Behind a robot's front wall lie its plugs and a circuit board, and fitters need a removable door there that also carries the emergency stop button. From the button's centre, the opening in the 1.5 mm wall is an arch of 71.8 mm radius with straight sides running down to a domed deck, whose surface lies 428 mm below in the middle and curves at a radius of about 1,140 mm. A frame behind the wall offers M4 nuts 65 mm above the centre, and in pairs 65 mm to each side at 0, 129, 258 and 387 mm below it. The button needs a 22.3 mm hole and may be struck with 40 N; 200 panels a year, white, wiped with disinfectant.

The panel should lie flush in the wall, so I cut it from the same 1.5 mm steel, DC01, and leave it flat. The laser gives the arch and the curved foot at no extra cost, and there is nothing to bend.

It is 142 mm wide, with a half-round top of 71 mm radius. That leaves a seam of 0.8 mm, room for the powder coat on both edges. The foot follows the deck about 1 mm above it, so the panel lifts straight off.

Nine holes of 4.5 mm take the M4 screws and leave 3.75 mm to the edge. Three of them stand 65 mm from the button, at both sides and above, so a blow on it goes into the frame over a short span.

An emergency stop also needs a yellow ground behind its red button (ISO 13850), and the panel's white coat gives none. So a yellow polyester disc of 60 mm with a 22.3 mm hole is stuck on the coat before the button goes in, and the button's collar covers its inner edge. It is self-adhesive, so that no disinfectant gathers behind it, and its rim stays 35 mm from the centres of the nearest screws.

Hands meet this edge whenever the panel is off. It is broken by 0.2 mm, brushed on the flat blank before coating.

The model, in OpenSCAD:

```openscad
// Service panel, drawn where it stands on the robot: the origin is on the robot's upright axis at the floor, the front is -Y, and the button's centre lies at (0, -150, 778).

$fn = 96;
eps = 0.01;

SIDES = [1, -1];
CLEAR_M4 = 4.5;
EDGE_BREAK = 0.2;
TOP_Z = 316;
DECK_APEX = 360;
DECK_SPHERE = 1150;
HEM_GAP = 1;
WALL_T = 1.5;
FRONT_Y = -150;
PANEL_W = 142;
ARCH_Z = 778;
PANEL_SCREW_R = 65;
PANEL_PITCH = 129;
PANEL_SCREWS = concat(
    [[0, ARCH_Z + PANEL_SCREW_R]],
    [for (s = SIDES, k = [0:3]) [s * PANEL_SCREW_R, ARCH_Z - k * PANEL_PITCH]]
);
STOP_HOLE = 22.3;  // a yellow disc of 60 mm is stuck on round it, under the button's collar

// Cuts a round opening through a sheet and breaks its edges on both sides.
module round_cutter(r, t, edge) {
    rotate_extrude()
        polygon([
            [0, -eps],
            [r + edge + eps, -eps],
            [r, edge],
            [r, t - edge],
            [r + edge + eps, t + eps],
            [0, t + eps]
        ]);
}

// The circle in which the domed deck, raised by HEM_GAP, would meet an upright wall that stands this far from the robot's axis.
module under_hem(across, t, edge) {
    translate([0, DECK_APEX + HEM_GAP - DECK_SPHERE, 0])
        round_cutter(sqrt(pow(DECK_SPHERE, 2) - pow(across, 2)), t, edge, $fn = 720);
}

module arch(r, bottom) {
    translate([0, ARCH_Z])
        circle(r, $fn = 192);
    translate([-r, bottom])
        square([2 * r, ARCH_Z - bottom]);
}

// An arched sheet with its edges broken on both sides.
module arch_sheet(r, bottom, t, edge) {
    hull() {
        linear_extrude(t)
            arch(r - edge, bottom);
        translate([0, 0, edge])
            linear_extrude(t - 2 * edge)
                arch(r, bottom);
    }
}

module service_panel(edge = EDGE_BREAK) {
    translate([0, FRONT_Y + WALL_T, 0])
        rotate([90, 0, 0])
            difference() {
                arch_sheet(PANEL_W / 2, TOP_Z, WALL_T, edge);
                under_hem(FRONT_Y + WALL_T, WALL_T, edge);
                for (p = PANEL_SCREWS)
                    translate([p[0], p[1], -eps])
                        cylinder(d = CLEAR_M4, h = WALL_T + 2 * eps);
                translate([0, ARCH_Z, 0])
                    round_cutter(STOP_HOLE / 2, WALL_T, edge);
            }
}

service_panel();
```
